This piece holds the brake caliper on a patrol rover's swing arm; we need 120 a year. The datum is the wheel's axis in the arm's middle plane, with x along the arm, y up and z toward the wheel. The arm is a 40 mm square aluminium tube that starts at x = 20, and its end carries a 55 mm aluminium sleeve round the wheel's axis, which reaches to z = 45.

The caliper's foot lies at z = 28, with M6 threads at (60.8, 28.7) and (22.2, 63.5) whose screws come from the arm's side. The middle of the brake disc is at z = 54.5. Braking pulls the caliper along the disc with 1.3 kN, either way, among water, grit and brake dust.

The tube's side is at z = 20 and the caliper's foot at 28, so an 8 mm plate laid flat on the tube puts the foot where it belongs, without spacers or machining. I cut it from 6061-T6, to weld to tube and sleeve.

The disc runs 30.5 mm beyond the plate's middle, so 1.3 kN tries to tip the plate with 40 N m. Just above the tube it is 53 mm wide, which gives 70 MPa even if the sleeve takes nothing. It does help: the plate's edge is hollowed to the sleeve's 55 mm and welded round it. The lower edge runs down the tube's side to y = -12, so there is an overlap of 32 mm to weld.

The outline is a belt round the two screw holes, with 11 mm radii that leave 7.7 mm of metal beside each 6.6 mm hole. The lower screw's head clears the top of the tube by 3.7 mm. The holes are drilled, and their play lets the screws find the caliper's threads.

The model, in build123d:

```python
"""Caliper bracket. x and y are the brief's; z = 0 is the plate's middle, which lies at z = 24 from the arm's middle plane."""

from functools import cache
from math import acos, atan2, cos, degrees, hypot, radians, sin
from build123d import *

CLEAR = {3: 3.4, 4: 4.5, 5: 5.5, 6: 6.6, 8: 9}  # ISO 273, medium
CHEEK_T = 8
SLEEVE_D = 55
CALIPER_ANGLE, CALIPER_HOLES = 48, ((62, -26), (62, 26))
WORLD = Location()


def spot(frame, *xyz):
    return (frame * Pos(*xyz)).position


def polar(radius, angle):
    return radius * cos(radians(angle)), radius * sin(radians(angle))


HIGH = (Align.CENTER, Align.CENTER, Align.MAX)
CUT = Mode.SUBTRACT


def closed(bends):
    """A face from corners, each one point or the three points of an arc, with straight lines between them."""
    with BuildSketch() as sketch:
        with BuildLine():
            for here, after in zip(bends, bends[1:] + bends[:1]):
                if len(here) == 3:
                    ThreePointArc(*here)
                if (here[-1] - after[0]).length > 1e-6:
                    Line(here[-1], after[0])
        make_face()
    face = sketch.sketch.face()
    return face if face.normal_at().Z > 0 else -face


def belt(*circles):
    """The outline of a belt laid anticlockwise round circles (x, y, radius); it passes inside those of negative radius."""
    normals = [degrees(atan2(b[1] - a[1], b[0] - a[0]) - acos((a[2] - b[2]) / hypot(b[0] - a[0], b[1] - a[1]))) for a, b in zip(circles, circles[1:] + circles[:1])]
    bends = []
    for k, (x, y, r) in enumerate(circles):
        turn = (normals[k] - normals[k - 1]) % 360 - 360 * (r < 0)
        bends.append(tuple(Vector(x, y) + Vector(polar(r, normals[k - 1] + turn * f)) for f in ((0, 0.5, 1) if r else (0,))))
    return closed(bends)


def holes(d, places, depth=None):
    """Holes in the piece that is being built: through along z, or down each place's z to a depth."""
    with Locations(*places):
        if depth:
            Cylinder(d / 2, depth, align=HIGH, mode=CUT)
        else:
            Cylinder(d / 2, 400, mode=CUT)


@cache
def make_caliper_bracket():
    eyes = [spot(Rot(0, 0, CALIPER_ANGLE), *at) for at in CALIPER_HOLES]
    with BuildPart() as bracket:
        extrude(belt((18, -10, 2), (70, -8, 4), (eyes[0].X, eyes[0].Y, 11), (eyes[1].X, eyes[1].Y, 11), (4, 22, 2)), CHEEK_T / 2, both=True)
        holes(SLEEVE_D, [WORLD])
        holes(CLEAR[6], eyes)
    return bracket.part


result = make_caliper_bracket()
```
